- Seals an end of a turn signal's hollow steel arm, grips the feed wire there and keeps it off the steel edge.
- Datum: the end face of the tube. Bore 5 mm, with a 0.4 mm chamfer.
- Wire: 1.9 mm at most over its insulation, through the middle.
- Room outside the tube: at one end of the arm a round passage, 7.5 mm wide at the datum and 7.3 mm wide 3 mm further out. The wire goes on through it. The other end is open.
- The same part is to serve both ends.
- Pushed in by hand; it must stay put under vibration and light tugs on the wire.
- Splash, salt, and warmth from a 23 W bulb nearby.
- Two per lamp: 200,000 a year.

Rubber can seal and grip at once, with no fastener, so this is a plug of EPDM, 60 Shore A: soft enough to push in by hand.

The plug is 5.3 mm across for the 5 mm bore, and its hole is 1.7 mm for the wire of at most 1.9 mm. Once it is in the tube, the squeeze from outside tightens it on the wire too. It is 8 mm long, for grip, with a 0.7 mm chamfer at the tip to start it in the bore.

A head, 7 mm across and 1.5 mm thick, stops it at the tube's end and covers the steel edge. It fits the narrow passage with about 0.2 mm all round, and its outer edge is rounded 0.8 mm.

It is compression-moulded with the parting line at the head's shoulder, so no flash lies along the sealing surface.

CAD program (CadQuery, mm):

```python
"""Wire bush. Plugs an end of the stalk, grips the feed wire and keeps it off the steel."""

import cadquery as cq

BUSH_D, BUSH_L, BUSH_HEAD_D, BUSH_HEAD_T, BUSH_BORE = 5.3, 8, 7, 1.5, 1.7  # drawn free: tight in the stalk and on the wire

head = (
    cq.Workplane("XY")
    .circle(BUSH_HEAD_D / 2)
    .extrude(-BUSH_HEAD_T)
    .faces("<Z")
    .edges()
    .fillet(0.8)
)

bush = (
    cq.Workplane("XY")
    .circle(BUSH_D / 2)
    .extrude(BUSH_L)
    .faces(">Z")
    .edges()
    .chamfer(0.7)
    .union(head)
    .faces(">Z")
    .workplane()
    .hole(BUSH_BORE)
)

result = bush
```
